Crumbs and broken shell fall into a slatted basket with gaps of about 16 mm. Please design the insert that catches them and can be taken out to empty.

Measure from the centre of the basket floor's top face. Slats surround it with inner faces at 114 mm radius and tops at 84 mm height. Two posts, 20 mm wide, stand opposite each other with inner faces at ±102 mm, and carry on upwards. A crossbar joins them, with its underside at 173 mm. The insert therefore has to lift over the slats and leave sideways between the posts.

It should hold at least 2 litres of nuts, about 15 N at most, standing loose on the floor. It touches food, is wiped clean and should not hide the woodwork. We'll need 3,000 a year at low cost.

The way out sets the shape. Between slat tops and crossbar there are 89 mm, so the liner is 78 mm deep and passes with 11 mm to spare. It is round, 218 mm across, but flattened to 200 mm where it passes the posts, which leaves 2 mm each side for the scatter of forming. Corners of 40 mm radius blend the flats into the round.

Clear food-grade PET, 0.4 mm thick, lets the wood show. Vacuum forming over a plug suits 3,000 a year, since the tool is cheap. It asks for a 4° draft, a 5 mm radius round the foot and a depth well under half the width.

The volume is about 2.6 litres. The floor carries the nuts' weight, so the thin wall only has to contain them. The rim stands 6 mm below the slat tops. A gap of 5 mm to the slats remains, and up to about 12 mm beside the posts, where a few crumbs may slip past.

CAD program (CadQuery, mm):

```python
"""Liner."""

import cadquery as cq

WALL_R = 122  # to the outer faces of slats and posts
SQUARE = 20
POST_X = WALL_R - SQUARE / 2
BAR_L = 2 * POST_X - SQUARE
LINER_R, LINER_H, LINER_DRAFT, LINER_BLEND = 109, 78, 4, 40
LINER_ACROSS = BAR_L - 4  # room between the posts for the scatter of forming
LINER_WALL, LINER_FOOT_R = 0.4, 5


def liner_body(inset):
    """The solid within the liner's outside, less inset all round."""
    rim = (
        cq.Sketch()
        .circle(LINER_R - inset)
        .rect(LINER_ACROSS - 2 * inset, 3 * LINER_R, mode="i")
        .vertices()
        .fillet(LINER_BLEND - inset)
    )
    return (
        cq.Workplane("XY", origin=(0, 0, LINER_H))
        .placeSketch(rim)
        .extrude(inset - LINER_H, taper=LINER_DRAFT)
        .faces("<Z")
        .edges()
        .fillet(LINER_FOOT_R - inset)
    )


liner = liner_body(0).cut(liner_body(LINER_WALL))

result = liner
```
